- Presses a cooler onto a bare GPU die from behind the circuit board, with 100 to 250 N in all. Workers have no torque setting, so the force must not depend on how hard they tighten.
- Datum, mm: centre of the GPU, on the board's rear face.
- Four screws at x ±33.77, y ±29.36, with 3 mm shoulders and 5 mm heads. When the shoulders bottom, the heads' seats are 1.54 behind the board.
- An insulating film 0.2 thick lies on the board, 51 square.
- Memory chips, 1.1 high: at |y| 28.5–42.5 out to |x| 24.9, at x -42.5 to -28.5 out to |y| 18.6, and at x 28.5–42.5 out to |y| 6.
- Depth: 2.65 within 26 of the centre, 1.85 outside it.
- Warm, dry air; the load stays on for years.
- 100,000 a year.

Since the shoulders fix how far the screws travel, a spring can fix the force. It is stamped from 1 mm stainless spring steel 301.

A ring of 48 mm bears behind the package, with a 22 mm square window in its middle. Four arms run out between the memory chips to the screws. They taper from 8 to 6.4 mm and pass the nearest chip with 0.9 mm to spare.

In place, the arms droop by 1° from the board. They are formed 7° further, so tightening moves each tip by 16.75 x tan 7° = 2.1 mm. Arm and ring bend together; I estimate 45 N an arm, 180 N in all, to be tested.

The ring's middle section, two legs of 13 mm, sees at most 2 x 45 x 33.8 / (26 x 1² / 6) = 700 MPa. Full-hard 301 yields at about 965 MPa, so the arms spring back when released. Holes of 3.4 mm clear the shoulders.

Each arm meets the ring in two fillets of 3 mm. In sharp corners the plain bending stress would already be 45 x 21.1 / (8 x 1² / 6) = 710 MPa, and the corner's peak could pass the yield. The fillets run out into the arm 18.7 mm from the screw, where the stress is 45 x 18.7 / (8 x 1² / 6) = 630 MPa. Fillets this large add about a fifth, which makes 760 MPa and stays below the yield.

The model, in CadQuery:

```python
"""Spring plate. Its origin lies 1.2 behind the board's rear face, and z points to the board."""

from math import atan2, degrees, hypot
import cadquery as cq

SINK_PATTERN = (67.54, 58.72)
SPRING_T, SPRING_RING, SPRING_WINDOW, ARM_ROOT, ARM_W, ARM_TIP = 1, 48, 22, 28, 8, 6.4
ARM_DROOP = 1
SPRING_HOLE = 3.4
ARM_REACH, ARM_ANGLE = hypot(*SINK_PATTERN) / 2, degrees(atan2(SINK_PATTERN[1], SINK_PATTERN[0]))
ARM_ANGLES = [ARM_ANGLE, 180 - ARM_ANGLE, 180 + ARM_ANGLE, -ARM_ANGLE]


def spring_hub():
    """The ring behind the GPU, out to the roots of the arms; under load it bows 0.9 away from the board, and is drawn flat."""
    hub = cq.Workplane("XY").circle(SPRING_RING / 2).extrude(SPRING_T).rotate((0, 0, 0), (0, 0, 1), ARM_ANGLE)  # turns the circle's seam under an arm
    root = cq.Workplane("XY").center(ARM_ROOT - 3, 0).rect(6, ARM_W).extrude(SPRING_T)
    for a in ARM_ANGLES:
        hub = hub.union(root.rotate((0, 0, 0), (0, 0, 1), a))
    corners = [e for e in hub.edges("|Z").vals() if hypot(e.Center().x, e.Center().y) < ARM_ROOT]  # where the arms meet the ring
    hub = hub.newObject(corners).fillet(3)
    window = cq.Workplane("XY").rect(SPRING_WINDOW, SPRING_WINDOW).extrude(SPRING_T).edges("|Z").fillet(3)
    return hub.cut(window)


def spring_arm():
    """From its root at the origin, along x."""
    reach = ARM_REACH - ARM_ROOT
    return (
        cq.Workplane("XY")
        .moveTo(0, -ARM_W / 2)
        .lineTo(reach, -ARM_TIP / 2)
        .threePointArc((reach + ARM_TIP / 2, 0), (reach, ARM_TIP / 2))
        .lineTo(0, ARM_W / 2)
        .close()
        .moveTo(reach, 0)
        .circle(SPRING_HOLE / 2)
        .extrude(-SPRING_T)
    )


plate = spring_hub()
arm = spring_arm().rotate((0, 0, 0), (0, 1, 0), ARM_DROOP).translate((ARM_ROOT, 0, SPRING_T))
for a in ARM_ANGLES:
    plate = plate.union(arm.rotate((0, 0, 0), (0, 0, 1), a))

result = plate
```
